At the minus end of an AA cell in a toy, this part carries a coil spring and passes the current to a lead. Taking the cell's axis as datum, it stands against the bay's end wall, between two guides 9.9 mm apart whose 0.6 mm deep grooves have lips leaving 8.1 mm open. The bay's roof is 7.6 mm above the axis and 1.5 thick, with a slot 0.6 by 1.9 mm beginning 3.05 mm to the outer side; the lead is soldered above it. The part goes in from below and must stay there when the cells are changed. The spring, 5.5 mm over its 0.5 mm wire, is soldered on, centred on the axis, and the cell's end is 5 mm from the wall. Current is 0.42 A, or about 1 A with the motor stalled. 200,000 a year.

The coil spring does the pressing, so the plate can be plain DC01 steel, 0.4 mm thick. It is stamped, and nickelled so that it solders and doesn't rust.

It is 9.6 mm wide, which leaves 0.3 mm between the guides, and 12 mm high, from 4.4 mm below the axis up to the roof. The lower corners are rounded by 0.8 mm.

A raised button, 0.8 mm high, centres the spring. Its foot is 4.4 mm across and fits the coil's 4.5 mm inside, so the spring needs no jig for soldering.

At the outer corner a tab 1.6 mm wide rises 3.8 mm. It passes through the roof's slot and is bent rearward over the roof with a 0.2 mm inner radius. The bend keeps the plate from dropping out with the cells, and the flat end is where the lead is soldered. The plate also has a 1.6 mm pilot hole.

The part in OpenSCAD (millimetres):

```openscad
// Right contact. The origin is the middle of its lower edge, 4.4 mm below the cell's axis, on the face toward the end wall.
// y points up, z at the cell, and the outer side is -x.

$fn = 96;

WALL = 1.5;
BAY_TOP = 31.7;
CELL_Z = 24.1;
CONTACT_T = 0.4;
CONTACT_W = 9.6;
CONTACT_H = 12;
CONTACT_TAB = [1.6, 3.8];  // their guides pass the 5.5 pip of an R6 cell at its full play
CONTACT_EYE = [1.6, CONTACT_H - 2];  // pilot hole, which takes the lead of a top contact, and its height
CONTACT_BUTTON = [2.8, 0.8];  // flat top and height of the boss that meets a cell's plus pole or centres a spring
LOWER_CONTACT_Z = BAY_TOP - CONTACT_H;

half = CONTACT_W / 2;
inner = half - CONTACT_TAB[0];
top = CONTACT_H + CONTACT_TAB[1];

radius = 0.2;  // inside of the fold
knee = CONTACT_H + WALL - 0.1;  // height where the fold starts
arc = (radius + CONTACT_T / 2) * PI / 2;  // length of tab that the fold takes
tip = -radius - (top - knee - arc);  // z of the folded tab's end
tip_r = 0.4;
eps = 0.01;

// Front view of the plate, with its tab and eye
module contact_outline() {
    difference() {
        union() {
            hull() {
                for (s = [-1, 1])
                    translate([s * (half - 0.8), 0.8]) circle(0.8);
                translate([half - 0.4, CONTACT_H - 0.4]) circle(0.4);
                translate([-half, CONTACT_H - 1]) square(1);
            }
            translate([-half, CONTACT_H - 1])
                square([CONTACT_TAB[0], CONTACT_TAB[1] + 1]);
            // fillet between tab and shoulder
            difference() {
                translate([-inner - eps, CONTACT_H - eps]) square(0.2 + eps);
                translate([-inner + 0.2, CONTACT_H + 0.2]) circle(0.2);
            }
        }
        translate([0, CONTACT_EYE[1]]) circle(CONTACT_EYE[0] / 2);
    }
}

// Side view of the folded sheet: y to the right, z up
module sheet_section() {
    outer = radius + CONTACT_T;
    polygon(concat(
        [[-1, 0]],
        [for (i = [24:-1:0]) let (a = i * 90 / 24)
            [knee + radius * cos(a), -radius + radius * sin(a)]],
        [[knee + radius, tip], [knee + outer, tip]],
        [for (i = [0:24]) let (a = i * 90 / 24)
            [knee + outer * cos(a), -radius + outer * sin(a)]],
        [[-1, CONTACT_T]]
    ));
}

module folded_plate() {
    difference() {
        intersection() {
            rotate([90, 0, 90])
                linear_extrude(CONTACT_W + 2, center = true) sheet_section();
            translate([0, 0, tip - 1])
                linear_extrude(CONTACT_T - tip + 2) contact_outline();
        }
        // round the corners of the tab's end
        for (s = [-1, 1])
            translate([-(half + inner) / 2 + s * (CONTACT_TAB[0] / 2 - tip_r), knee + 1, tip + tip_r])
                rotate([90, 0, 0])
                    linear_extrude(2)
                        difference() {
                            translate([s > 0 ? 0 : -1, -1]) square(1);
                            circle(tip_r);
                        }
    }
}

// Cone of the button, lengthened by eps at its foot
module button(z) {
    r = CONTACT_BUTTON[0] / 2;
    high = CONTACT_BUTTON[1];
    translate([0, CELL_Z - LOWER_CONTACT_Z, z - eps])
        cylinder(h = high + eps, r1 = r + high + eps, r2 = r);
}

difference() {
    union() {
        folded_plate();
        button(CONTACT_T);
    }
    button(0);
}
```
